A relay's return spring needs a fixed lower end, and the pull of that spring must be adjustable once the relay is assembled. The part lies against the underside of a steel plate and is held there by the 4 mm riveted tail of the magnet's core, whose axis is the datum. The plate's flat underside ends 10.6 mm behind that axis, and the spring stands at 18.5 mm, pulling upward with 4.3 N through a loop of 0.55 mm wire with a 3.9 mm eye. The case leaves 1.6 mm below the plate and ends 22.5 mm behind the axis. Production is 200,000 a year.

A flat tongue is enough: it is stamped from 0.61 mm brass and has a 4.1 mm hole for the core's tail. Brass can be bent a little at final setting without cracking. Bending the tip up shortens the spring and weakens its pull.

The spring presses the tongue against the plate, so it bends about the edge of the flat, 7.9 mm from the load. There it is 8 mm wide, and the stress is 4.3 × 7.9 × 6 / (8 × 0.61²), about 70 MPa. From that point it tapers toward the tip as the bending moment falls.

At 18.5 mm the tongue narrows to a neck of 1.8 mm, where the loop settles. Beyond it a head 3.4 mm wide passes through the 3.9 mm eye during fitting and then keeps the loop from sliding off. The tip ends at 21.5 mm, 1 mm short of the case.

The part in CadQuery (millimetres):

```python
"""Spring anchor. Its tip is bent up to lower the pull-in voltage."""

import cadquery as cq

YOKE_T = 1.9
YOKE_BEND_R = 1
HINGE_Y = 37
COIL_Y = 23.5
CORE_HOLE = 4.1
SPRING_ARM = 5
TAIL_W = 3.4
TAIL_END = 3
NECK_L, NECK_MOUTH = 1, 2.4
ANCHOR_T, ANCHOR_W, ANCHOR_NECK = 0.61, 8, 1.8
SPRING_Y = HINGE_Y + SPRING_ARM
FOOT_BACK = HINGE_Y - YOKE_T - YOKE_BEND_R - COIL_Y


def mirrored(half):
    return half + [(-x, y) for x, y in reversed(half)]


def spring_neck(width, y):
    """One side of the neck that a loop of the spring lies in, and of the head that keeps it there."""
    return [(width / 2, y + NECK_L / 2), (TAIL_W / 2, y + NECK_MOUTH / 2), (TAIL_W / 2, y + TAIL_END)]


def anchor_edge():
    seat = SPRING_Y - COIL_Y
    return mirrored([(ANCHOR_W / 2, -ANCHOR_W / 2), (ANCHOR_W / 2, FOOT_BACK), (ANCHOR_NECK / 2, seat - 0.7),
                     *spring_neck(ANCHOR_NECK, seat)])


result = (
    cq.Workplane("XY")
    .polyline(anchor_edge())
    .close()
    .extrude(ANCHOR_T)
    # neck and head
    .edges("|Z")
    .filter(lambda e: e.Center().y > FOOT_BACK + 1)
    .fillet(0.8)
    # foot
    .edges("|Z")
    .filter(lambda e: e.Center().y < FOOT_BACK + 1)
    .fillet(3)
    .faces(">Z")
    .workplane(origin=(0, 0, 0))
    .hole(CORE_HOLE)
)
```
